Wanted: the carriage that ties a gantry's vertical unit to its guide blocks, past a fixed cover. x is across the rails, y along them, z out from the rail seats; the origin is midway between the rails.

Four guide blocks, tops at z = 13, sit at x ±32, y ±23, each with M3 threads 20 x 20 apart. A belt runs between them. Its clamp ends at z = 17, with M3 threads at x 3 and 15, y ±13. The cover, 82 wide, fills z 22.5 to 25.5 over the whole travel. The vertical unit's back lies at z = 31.5, with M5 screws at x ±50, y ±36 and 5 mm dowels at x ±50, y 18.

If the tool jams, 560 N act across the rails 140 mm in front of that back. Buffers of 13 mm meet the end faces at z = 15, at x −39 on the end at y −50 and at x 32 on the end at y 50. A sensor flag needs M3 threads in the end at y 50, at x −39 and −46, z 17.2. The length is 100 mm. 300 a year.

The carriage has to pass behind the cover and come out on both sides of it. That is the same section along the whole length, so I extrude it in 6063, saw it to 100 mm and anodise it.

The plate lies from z = 13 to 21.5, 1 mm behind the cover. Two cheeks, 9 mm thick, pass the cover's edges with 4.5 mm to spare and end at z = 31.5. A tunnel 37 mm wide and 4 mm deep in the plate's underside makes room for belt and clamp.

A jam gives 560 N × 140 mm = 78 N m. Across cheeks 100 mm apart that is 780 N each, taken by two M5 screws in threads 12 mm deep.

An extruded face is not flat enough for guide blocks, so the block face and the cheeks' ends are milled. The block screws are sunk 3.5 mm to stay under the cover. Dowel holes in the cheeks are reamed 4.99 for a press fit, so the vertical unit can be hung on its pins before it is screwed.

CAD program (build123d, mm):

```python
"""X carriage. Extrusion whose cheeks reach round the beam's cover."""

import math
from collections import namedtuple
from build123d import *

PITCH = {3: 0.5, 4: 0.7, 5: 0.8, 6: 1.0, 8: 1.25}
CLEARANCE = {3: 3.4, 4: 4.5, 5: 5.5, 6: 6.6, 8: 9}
COUNTERBORE = {3: 6, 4: 8}
SUNK_HEAD = 2.24  # ISO 10642 head over thread diameter
LEAD_IN = 0.4
DOWEL_D = 5
Guide = namedtuple("Guide", "rail_w rail_h pitch block_w block_l under height holes_w holes_l")
MGN12H = Guide(12, 8, 25, 27, 45.4, 3, 13, 20, 20)
RAIL_X = 32
PLATE_TOP, TUNNEL_W, TUNNEL_TOP, BLOCK_SINK = 21.5, 37, 17, 3.5  # a carriage's plate and its tunnel for the belt
CLAMP_SCREWS = [(x, y) for x in (3, 15) for y in (-13, 13)]
FLAG_PITCH = 7
FLAG_ROW = 17.2
FLAG_HOLES = (-7, -7 - FLAG_PITCH)  # from the blade
BEAM_Z = 563
BEAM_SEAT = 492.5
X_MOTOR, X_HEAD, X_RANGE, X_CARRIAGE_L, X_CHEEK, X_CHEEK_TOP = 305, 253, (-508, 2), 100, 50, 31.5
Stage = namedtuple("Stage", "name frame span middle length range block_y rail_l")
X_STAGE = Stage("X", Location(Plane((X_MOTOR, BEAM_SEAT, BEAM_Z), x_dir=(0, 0, -1), z_dir=(0, -1, 0))),
                630, X_HEAD - X_MOTOR, X_CARRIAGE_L, X_RANGE, 23, 608)
Z_BOLT_X = 36
SCREW_X = 18
CUT = Mode.SUBTRACT


def point(axis, along, spot=(0, 0)):
    u, v = spot
    return Vector({"x": (along, u, v), "y": (u, along, v), "z": (u, v, along)}[axis])


def grid(du, dv, nu=2, nv=2, at=(0, 0)):
    return [(at[0] + du * (i - (nu - 1) / 2), at[1] + dv * (j - (nv - 1) / 2)) for i in range(nu) for j in range(nv)]


def both(half):
    """Points and their mirror images: a symmetric outline from its right half."""
    return [*half, *[(-u, *rest) for u, *rest in reversed(half)]]


def outline(corners):
    """A sketch through corners (u, v) or (u, v, radius)."""
    with BuildSketch() as sketch:
        Polygon(*[c[:2] for c in corners], align=None)
        for radius in sorted({c[2] for c in corners if len(c) > 2 and c[2]}):
            marked = [Vector(*c[:2]) for c in corners if c[2:] == (radius,)]
            fillet([v for v in sketch.vertices() if any((Vector(v) - m).length < 1e-6 for m in marked)], radius)
    return sketch.sketch


def prism(axis, a, b, *outlines, mode=Mode.ADD):
    plane = {"x": Plane.YZ, "y": Plane.XZ, "z": Plane.XY}[axis]
    faces = [Location(point(axis, a)) * (plane * outline(corners).face()) for corners in outlines]
    extrude(faces, abs(b - a), dir=point(axis, math.copysign(1, b - a)), mode=mode)


def mouths(axis, a, b, spots):
    return Locations(*[Plane(point(axis, a, s), z_dir=point(axis, b - a)) for s in spots])


def rod(axis, a, b, d, spots=((0, 0),), mode=Mode.ADD):
    with mouths(axis, a, b, spots):
        Cylinder(d / 2, abs(b - a), align=(Align.CENTER, Align.CENTER, Align.MIN), mode=mode)


def drill(axis, a, b, d, spots=((0, 0),)):
    rod(axis, a, b, d, spots, CUT)


def sink(axis, a, b, d, mouth, spots=((0, 0),)):
    """A hole whose mouth is opened at 90 degrees."""
    drill(axis, a, b, d, spots)
    with mouths(axis, a, b, spots):
        Cone(mouth / 2, d / 2, (mouth - d) / 2, align=(Align.CENTER, Align.CENTER, Align.MIN), mode=CUT)


def seat(axis, a, b, d, spots=((0, 0),)):
    sink(axis, a, b, d, d + 2 * LEAD_IN, spots)


def countersink(axis, a, b, size, spots):
    sink(axis, a, b, CLEARANCE[size], SUNK_HEAD * size, spots)


def counterbore(axis, a, b, size, depth, spots):
    drill(axis, a, b, CLEARANCE[size], spots)
    drill(axis, a, a + math.copysign(depth, b - a), COUNTERBORE[size], spots)


def tap(axis, a, b, size, spots=((0, 0),), blind=False):
    """A thread at its major diameter; under a blind one the core hole goes three pitches on."""
    drill(axis, a, b, size, spots)
    if blind:
        drill(axis, b, b + math.copysign(3 * PITCH[size], b - a), size - PITCH[size], spots)


def pair(pitch, at=(0, 0)):
    return grid(pitch, 0, 2, 1, at)


def block_screws(guide, middles):
    return [s for m in middles for s in grid(guide.holes_w, guide.holes_l, at=m)]


def stage_blocks(stage):
    return grid(2 * RAIL_X, 2 * stage.block_y)


def carriage_holes(stage):
    """What each carriage has: blocks, belt clamp and flag"""
    counterbore("z", PLATE_TOP, MGN12H.height, 3, BLOCK_SINK, block_screws(MGN12H, stage_blocks(stage)))
    countersink("z", PLATE_TOP, TUNNEL_TOP, 3, CLAMP_SCREWS)
    tap("y", stage.length / 2, stage.length / 2 - 6, 3, [(x - RAIL_X, FLAG_ROW) for x in FLAG_HOLES], blind=True)


with BuildPart() as carriage:
    prism("y", -X_CARRIAGE_L / 2, X_CARRIAGE_L / 2,
          both([(TUNNEL_W / 2, TUNNEL_TOP), (TUNNEL_W / 2, MGN12H.height), (X_CHEEK + 4.5, MGN12H.height, 1), (X_CHEEK + 4.5, X_CHEEK_TOP),
                (X_CHEEK - 4.5, X_CHEEK_TOP), (X_CHEEK - 4.5, PLATE_TOP)]))
    carriage_holes(X_STAGE)
    tap("z", X_CHEEK_TOP, X_CHEEK_TOP - 12, 5, grid(2 * X_CHEEK, 2 * Z_BOLT_X), blind=True)
    seat("z", X_CHEEK_TOP, X_CHEEK_TOP - 7, DOWEL_D - 0.01, pair(2 * X_CHEEK, (0, SCREW_X)))  # a press fit for ISO 2338 m6 pins

result = carriage.part
```
